When an underwater vehicle sails without its extra payload, 0.2 kg must take that payload's place in the nose to keep it level. Ten of these weights a year.
- Mounting: an M6 threaded insert, 5 mm long, in a 6 mm plastic disc. The battery lies right behind the disc. Zero is the disc's front face.
- The insert's axis is 26.5 mm below the hull's centre line.
- Around it: the nose's bore, 74 mm across on the centre line; a sensor board on the disc, beginning 9.5 mm to starboard of the insert's axis; a logger, whose underside lies 9.5 mm above that axis; coiled leads from about 110 mm forward.
- A compass shares the hull, so nothing magnetic.
- Dry air; rough handling, say 10 g.
- Users take it out and put it back with a common hand tool.

The space is narrow and long: the sensor board and the logger allow 9.5 mm of radius and the bore 10.5 mm. A plain bar of 18 mm clears them all. In brass, at 8.5 g/cm³, 92 mm of it weighs 0.20 kg and ends well short of the leads. Steel would upset the compass, and aluminium would need three times the length.

Drawn bar already has the right diameter, so only the ends are worked. One end is turned to an M6 stud 5.5 mm long, which fills the insert and stays inside the disc, clear of the battery. A relief at its root lets the broad shoulder seat flat on the disc.

At 10 g the bar pulls with 20 N at 46 mm. Even if the shoulder gave no support, the 4.6 mm root would see about 95 MPa, which brass takes. A slot 2 mm wide in the front end fits a screwdriver.

The model, in CadQuery:

```python
"""Nose weight."""

import cadquery as cq

WEIGHT_D = 18
WEIGHT_L = 92
WEIGHT_SLOT = 2
WEIGHT_STUD_D = 6
WEIGHT_STUD_L = 5.5


def half_section(points):
    return cq.Workplane("XY").polyline(points).close()


def groove(y, width, r0, r1):
    return half_section([(r0, y - width / 2), (r1, y - width / 2), (r1, y + width / 2), (r0, y + width / 2)])


WEIGHT_STUD = [(WEIGHT_STUD_D / 2 - 0.6, -WEIGHT_STUD_L), (WEIGHT_STUD_D / 2, 0.6 - WEIGHT_STUD_L), (WEIGHT_STUD_D / 2, 0), (WEIGHT_D / 2, 0)]
WEIGHT_END, WEIGHT_RELIEF = [(WEIGHT_D / 2, WEIGHT_L - 1), (WEIGHT_D / 2 - 1, WEIGHT_L)], (-0.75, 1.5, WEIGHT_STUD_D / 2 - 0.7)

part = half_section([(0, -WEIGHT_STUD_L), *WEIGHT_STUD, *WEIGHT_END, (0, WEIGHT_L)]).revolve(360, (0, 0, 0), (0, 1, 0))
part = part.cut(groove(*WEIGHT_RELIEF, WEIGHT_D).revolve(360, (0, 0, 0), (0, 1, 0)))
part = part.cut(cq.Workplane("XY").box(WEIGHT_D + 2, 2 * WEIGHT_SLOT, WEIGHT_SLOT).translate((0, WEIGHT_L, 0)))

result = part
```
